This ring holds twenty 2 mm locking balls in the 34 mm forearm socket of a prosthetic hand. Heights start at the end face of the coupling body inside it. Ball centres lie at 5.1 mm on a 32.7 mm circle, the first at 2.7°, and must be able to sink 0.4 mm inward; a 32.4 mm race covers them from 6.14 to 7 mm. The body has a 30.7 mm barrel and, up to 1.8 mm, six claws 32.4 mm across, centred at 9, 52, 87, 157, 210 and 305° and 8, 18, 20, 24, 28 and 42° wide. They carry a 500 N pull, and rise 1.5 mm only at the half turn. The body's guard at 210°, 2 mm wide, 0.5 mm high and 16.95 mm in radius, must stop it at 168° each way. For the release the hand is pushed in with 60 N, and the guard must then pass under the stop and turn on to the half turn. Five 1.4 mm tangs at −6.3, 11.7, 101.7, 173.7 and 191.7° come down to 5 mm, with 1 mm of travel, and keep the ring from turning. 200 a year.

The ring must pass a pull from claws to balls within a wall of 1.6 mm, so it is turned from 42CrMo4, slotted by milling, then hardened and ground.

- **Ledge:** the bore steps from 32.5 to 30.8 mm at 1.8 mm height, which gives the claws 0.8 mm of overlap. About 9 mm² bears at the worst click, or 56 MPa at 500 N.
- **Keyways:** six pockets, 1.5 mm deep, lie half a turn from the claws. Their uneven widths let all the claws rise there only.
- **Ball pockets:** 2.08 mm wide and open upward for loading. They break through the outside by only 1.6 mm, so a ball shows but cannot fall out. They run 0.4 mm further inward for the release.
- **Stops:** two teeth, 0.6 mm high, stand under the skirt at 30°. The 2.5 mm gate between them lets the guard rise at the half turn.
- **Tang slots:** 1.5 mm wide, between balls, with floors at 4 mm, so the tangs keep their full travel.

CAD program (FreeCAD, mm):

```python
"""Ball cage."""

import math
import FreeCAD as App
import Part
from FreeCAD import Vector

CAGE_D, CAGE_Z, CAGE_LEAD = 34, (0.6, 7), 0.3  # mates with the 34 mm quick-disconnect wrist socket
RACE_D = 30.7
FLANGE_D = 32.4
FLANGE_TOP = 1.8
RUN = 0.1  # play of the rings on the coupling body, on the diameter
CASTLE_DEPTH = 0.5
BALLS, BALL_D, BALL_Z, BALL_PHASE = 20, 2, 5.1, 0.15
BALL_R = (RACE_D + BALL_D) / 2
UPPER_RACE_D, UPPER_RACE_Z = 32.4, BALL_Z + BALL_D / 2 + 0.04
CLAWS = ((9, 8), (52, 18), (87, 20), (157, 24), (210, 28), (305, 42))
CLAW_END_D = 2
TURN_STOP = 168
RELEASE_TURN = 180
RELEASE_LIFT = 1.5
RELIEF_DEPTH = 0.4
GUARD_AT = CLAWS[4][0]
GUARD_W = 2
GUARD_GATE = (2.5, CASTLE_DEPTH + RELEASE_LIFT + 0.1)
GATE_AT, TOOTH_REACH = GUARD_AT - RELEASE_TURN, RELEASE_TURN - TURN_STOP - math.degrees(math.asin(GUARD_W / (FLANGE_D + RUN)))
TANGS = [(k + BALL_PHASE + 0.5) * 360 / BALLS for k in (-1, 0, 5, 9, 10)]
TANG_SLOT = (1.5, 4)

ORIGIN, UP = Vector(0, 0, 0), Vector(0, 0, 1)


def polar(r, angle, centre=(0, 0)):
    return centre[0] + r * math.cos(math.radians(angle)), centre[1] + r * math.sin(math.radians(angle))


def outline(*points):
    return Part.Face(Part.makePolygon([Vector(*p) for p in points + points[:1]]))


def turned(*profile):
    """A solid of revolution about z through points (diameter, z)."""
    return outline(*[(d / 2, 0, z) for d, z in profile]).revolve(ORIGIN, UP, 360)


def trough(d, length, high):
    """A round-bottomed slot, open upward; the centre of its floor runs from the origin toward -x."""
    r = d / 2
    a, b = Vector(0, -r, -r), Vector(0, r, -r)
    c, e = Vector(-length, r, -r), Vector(-length, -r, -r)
    wire = Part.Wire([
        Part.Arc(a, Vector(r, 0, -r), b).toShape(),
        Part.LineSegment(b, c).toShape(),
        Part.Arc(c, Vector(-length - r, 0, -r), e).toShape(),
        Part.LineSegment(e, a).toShape(),
    ])
    slot = Part.Face(wire).extrude(Vector(0, 0, r + high))
    floor_edges = [edge for edge in slot.Edges if abs(edge.CenterOfMass.z + r) < 1e-5]
    return slot.makeFillet(r - 0.001, floor_edges)


def arc_slot(r, start, end, width, z):
    """A slot with round ends along an arc about the origin."""
    def at(radius, angle, centre=(0, 0)):
        return Vector(*polar(radius, angle, centre), z)

    inner, outer, middle = r - width / 2, r + width / 2, (start + end) / 2
    return Part.Face(Part.Wire([
        Part.Arc(at(outer, start), at(outer, middle), at(outer, end)).toShape(),
        Part.Arc(at(outer, end), at(width / 2, end + 90, polar(r, end)), at(inner, end)).toShape(),
        Part.Arc(at(inner, end), at(inner, middle), at(inner, start)).toShape(),
        Part.Arc(at(inner, start), at(width / 2, start - 90, polar(r, start)), at(outer, start)).toShape(),
    ]))


def sector(r, start, end, height):
    """A slice of a disc about the origin."""
    return Part.makeCylinder(r, height, ORIGIN, UP, end - start).rotated(ORIGIN, UP, start)


def spoke(width, z, height, angle):
    """A bar from the z axis outward."""
    return Part.makeBox(CAGE_D, width, height, Vector(0, -width / 2, z)).rotated(ORIGIN, UP, angle)


def keyways():
    return [(RELEASE_TURN + a - span / 2 - 0.5, RELEASE_TURN + a + span / 2 + 0.5) for a, span in CLAWS]


def cage_profile():
    return [(FLANGE_D + RUN, 0), (CAGE_D, 0), (CAGE_D, CAGE_Z[1]), (UPPER_RACE_D + RUN, CAGE_Z[1]), (UPPER_RACE_D + RUN, UPPER_RACE_Z), (RACE_D + RUN, UPPER_RACE_Z),
            (RACE_D + RUN, FLANGE_TOP), (FLANGE_D + RUN, FLANGE_TOP)]


def cage_lead_arc():
    """The lead-in of the cage's edge ends short of the teeth."""
    return GATE_AT + TOOTH_REACH + 4, GATE_AT + 360 - TOOTH_REACH - 4


part = turned(*cage_profile())

# two teeth stand under the skirt, with the guard's gate between them
part = part.cut(sector(CAGE_D, GATE_AT + TOOTH_REACH, GATE_AT + 360 - TOOTH_REACH, CAGE_Z[0]))
part = part.cut(spoke(GUARD_GATE[0], 0, GUARD_GATE[1], GATE_AT))

start, end = cage_lead_arc()
lead = outline(
    (CAGE_D / 2 + CAGE_LEAD, 0, CAGE_Z[0]),
    (CAGE_D / 2, 0, CAGE_Z[0] + CAGE_LEAD),
    (CAGE_D / 2 - CAGE_LEAD, 0, CAGE_Z[0]),
    (CAGE_D / 2, 0, CAGE_Z[0] - CAGE_LEAD),
)
part = part.cut(lead.rotated(ORIGIN, UP, start).revolve(ORIGIN, UP, end - start))

pocket = trough(BALL_D + 0.08, RELIEF_DEPTH, 3).translated(Vector(BALL_R, 0, BALL_Z))
for k in range(BALLS):
    part = part.cut(pocket.rotated(ORIGIN, UP, (k + BALL_PHASE) * 360 / BALLS))

for way in keyways():
    slot = arc_slot((FLANGE_D + RUN - CLAW_END_D) / 2, *way, CLAW_END_D, FLANGE_TOP)
    part = part.cut(slot.extrude(Vector(0, 0, RELEASE_LIFT)))

for turn in TANGS:
    part = part.cut(spoke(TANG_SLOT[0], TANG_SLOT[1], CAGE_Z[1], turn))

result = part.removeSplitter()
Part.show(result)
```
